At the front end of a camera crane's fixed arm tube, two toothed belts turn back towards their drive. Design the bracket for their idlers.

Datum is the tube's roof at its front end. The idlers share a 16 mm hardened pin, whose axis must lie 10 below the roof's top so that the belts run level. Each idler is 40 wide and 61.8 across its flanges, and their middles lie 21 to each side of centre. Hardened shims, 1 thick, go outside both and between them. Four M8 threads are ready in the roof, 50 to each side, 15 and 50 behind the end.

Together the belts pull the pin back towards the tube with 6.2 kN, all the time, and with up to 9 kN when the arm is tilted. We need 15 a year.

The pull never stops, so I don't want the screws to carry it. The bracket lies on the roof with a 10 thick foot and hooks over the tube's end with a 3 thick web. The belts press that web against the tube, and the four M8 screws only hold the foot down.

Two cheeks reach forward. The gap between them is 84.4, for two 40 idlers 2 apart and 1.2 at each outer side, which leaves 1.4 of play in all beside the three shims. The pin sits 38 ahead of the tube's end, where the idlers' flanges clear the web by about 4. At 120 overall width each cheek is 17.8 thick, and the pin presses on it with at most 4.5 kN / (16 × 17.8) = 16 MPa.

That is light work for 6061, milled from plate, underside first. Both cheeks are reamed in line to 15.97, so the pin is a press fit and can't turn.

The part in CadQuery (millimetres):

```python
"""Main idler fork."""

import cadquery as cq

SIDES = (-1, 1)
CLEAR = {3: 3.4, 4: 4.5, 5: 5.5, 6: 6.6, 8: 9, 10: 11, 12: 13.5, 16: 17.5}  # clearance holes, ISO 273
PRESS = 0.03
SECTIONS = [(130, -160, 120, 6, -1630, 1500), (100, -135, 70, 4, -1560, 1620), (69, -112, 55, 4, -1490, 1690), (38, -89, 41, 4, -1450, 1980)]
ROOF = [section[2] for section in SECTIONS]
MAIN_BELT = (32, 27.7, 2.5, 18, 40, 104, 8, 6, 140, (-40, 0, 40))
MAIN_BELTS_X = (-21, 21)
MAIN_Z = 110
MAIN_REACH = 38
IDLER_SIDE = 1.2
MAIN_FORK = (120, 2 * MAIN_BELTS_X[1] + MAIN_BELT[4] + 2 * IDLER_SIDE, MAIN_REACH, 62, 10, 26)
FORK_WEB = 3
MAIN_PIN = 16
MAIN_FORK_SCREWS = [(s * 50, y) for s in SIDES for y in (-15, -50)]


def idler_fork(width, gap, reach, foot, thick, drop, axle_z, pin):
    """Lies on a wall (z = 0) and hooks over its end (y = 0), which takes the belt's pull."""
    tip = reach + pin + 2
    height = drop + thick
    body = (
        cq.Workplane("XY", origin=(0, -foot, -drop))
        .box(width, foot + tip, height, centered=(True, False, False))
        .edges("|Z and <Y").fillet(4)
        .edges("|Z and >Y").fillet(2)
    )
    slot = (
        cq.Workplane("XY", origin=(0, FORK_WEB, -drop))
        .box(gap, tip - FORK_WEB, height, centered=(True, False, False))
        .edges("|Z and <Y").fillet(5)
    )
    wall = cq.Workplane("XY", origin=(0, -foot, -drop)).box(2 * width, foot, drop, centered=(True, False, False))
    axle = cq.Workplane("YZ", origin=(-width / 2, reach, axle_z)).circle((pin - PRESS) / 2).extrude(width)
    return body.cut(slot).cut(wall).cut(axle)


fork = idler_fork(*MAIN_FORK, MAIN_Z - ROOF[0], MAIN_PIN)
screws = cq.Workplane("XY").pushPoints(MAIN_FORK_SCREWS).circle(CLEAR[8] / 2).extrude(MAIN_FORK[4])

result = fork.cut(screws)
```
